A pipe crawler carries a 512 Hz locating coil in its tail, and crews find it from the street. The coil's module pokes up through the metal lid, and this part covers it. The field must leave through the cover.

Measured from the middle of the lid's opening, x aft, z up from the lid:
- Opening: 37 long (x), 56 wide, corner radius 8.
- Module: x −7.5 to 16.5, y ±16, top at z 5.5.
- Lid holes for M3 screws from below: (±18.5, ±31.5) and (±22, 0).
- Free room on the lid: 62 × 82, and 13 high under the tether lines, which rub over the top.
- Inside: dry gas at 1 bar. Outside: sewage and 5 m of water.
- 60 a year.

Metal would screen the coil, so I mill this from acetal, which takes threads and stands the wet.

The hollow is 6.5 mm deep, 1 mm over the module, under a 3.5 mm roof. Gas at 1 bar bends that roof with only about 5 MPa. A 12 mm rim round the hollow holds both the seal and the screws. The cord's groove runs 3 mm from the edge, outside the screws, so their holes need no sealing of their own.

The tether lines drag across the top, so its edges have a 7 mm chamfer instead of a corner to catch on. The screws sit at least 8.5 mm in from the edge, where the hood has its full 10 mm height: their blind holes are 7.6 mm deep, which leaves 2.4 mm above them. The gas lifts the hood with about 400 N, or 70 N a screw.

The part in CadQuery (millimetres):

```python
"""Hood. Plastic, so that the sonde's field gets out."""

import cadquery as cq

PITCH = {1.6: 0.35, 2: 0.4, 3: 0.5, 4: 0.7, 5: 0.8, 6: 1}  # ISO 261 coarse threads
GROOVE_W = 2.7
GROOVE_DEEP = 1.5
HOOD_SCREW_IN = 6
SIDES = (-1, 1)
HOOD_L = 61
HOOD_Y = 40
HOOD_H = 10
HOOD_EDGE = 7
HOOD_R = 11
HOOD_RIM, HOOD_HOLLOW, HOOD_SEAL_IN, HOOD_SCREW_EDGE = 12, 6.5, 3, 8.5
HOOD_SCREWS = [(k * (HOOD_L / 2 - HOOD_RIM), s * (HOOD_Y - HOOD_SCREW_EDGE)) for k in SIDES for s in SIDES] + [(k * (HOOD_L / 2 - HOOD_SCREW_EDGE), 0) for k in SIDES]


def oblong(inset, r, height):
    return (
        cq.Workplane("XY")
        .rect(HOOD_L - 2 * inset, 2 * (HOOD_Y - inset))
        .extrude(height)
        .edges("|Z")
        .fillet(r)
    )


def bore(points, d, depth):
    """Holes that open toward the bottom."""
    return cq.Workplane("XY").pushPoints(points).circle(d / 2).extrude(depth)


def tap(body, points, m, screwed):
    """Blind threads for screws that enter so far, with room for the tap."""
    depth = screwed + 1.6 * PITCH[m]
    return body.cut(bore(points, m, depth)).cut(bore(points, m - PITCH[m], depth + 1.6 * PITCH[m]))


def hood_outline(height, inset=0):
    return oblong(inset, HOOD_R - inset, height)


def seal_groove():
    outer = hood_outline(GROOVE_DEEP, HOOD_SEAL_IN - GROOVE_W / 2)
    inner = hood_outline(GROOVE_DEEP, HOOD_SEAL_IN + GROOVE_W / 2)
    return outer.cut(inner)


cover = hood_outline(HOOD_H).faces(">Z").edges().chamfer(HOOD_EDGE)
cover = cover.cut(oblong(HOOD_RIM, 8, HOOD_HOLLOW))
cover = cover.cut(seal_groove())
cover = tap(cover, HOOD_SCREWS, 3, HOOD_SCREW_IN)

result = cover
```
